This part keeps a 6 g glass lens, 20 mm across, on its seat in a small brass carrier that slides inside a camera adapter. Heights count from the 16 mm circle on which it should touch the lens's convex rear face (95.5 mm radius): the carrier's M21 x 0.5 internal thread runs from 1 mm below that level to the carrier's rim 3.5 mm above it, and nothing may stand above the rim. It is run in lightly with a tool and must not loosen or strain the glass, light 14 mm wide passes through it towards a camera, so stray reflections matter, and 3,000 are needed a year.

The load is only a 6 g lens, so height and access set the shape. A plain threaded ring 3 mm high gives six pitches of M21 x 0.5 and ends 0.5 mm below the carrier's rim.

The bore is 16 mm, clear of the 14 mm beam. Its lower corner is left sharp-edged and touches the convex glass all round on the 16 mm circle, directly where the lens is to be held. The wall is 2.5 mm over the thread.

I turn it from 6061-T6 with the lens face outwards, so that face and thread are cut together and the ring presses squarely. Black anodising keeps reflections down.

Two slots across the top, 1.5 mm wide and 0.8 mm deep, take a spanner. The ring is run in lightly, and a drop of thread locker holds it instead of torque, which spares the glass.

The part in build123d (millimetres):

```python
"""Lens retainer."""

from build123d import *

BODY_D = 42
EDGE = 0.2                                      # break on turned edges
APERTURE = 16
CELL_D = 21
RETAINER_H, NOTCH_W, NOTCH_DEPTH = 3, 1.5, 0.8
DOWN = (Align.CENTER, Align.CENTER, Align.MAX)


def half_section(outline):
    """Half section of a turned piece, from its corners: (diameter, z) or (diameter, z, chamfer)."""
    with BuildSketch(Plane.XZ) as section:
        Polygon(*[(d / 2, z) for d, z, *_ in outline], align=None)
        for d, z, *size in outline:
            if size:
                chamfer(section.vertices().sort_by_distance((d / 2, z, 0))[0], size[0])
    return section.sketch


with BuildPart() as retainer:
    revolve(half_section([(APERTURE, 0), (CELL_D, 0, EDGE), (CELL_D, RETAINER_H, EDGE), (APERTURE, RETAINER_H)]), Axis.Z)
    with Locations((0, 0, RETAINER_H)):
        Box(BODY_D, NOTCH_W, NOTCH_DEPTH, align=DOWN, mode=Mode.SUBTRACT)

result = retainer.part
```
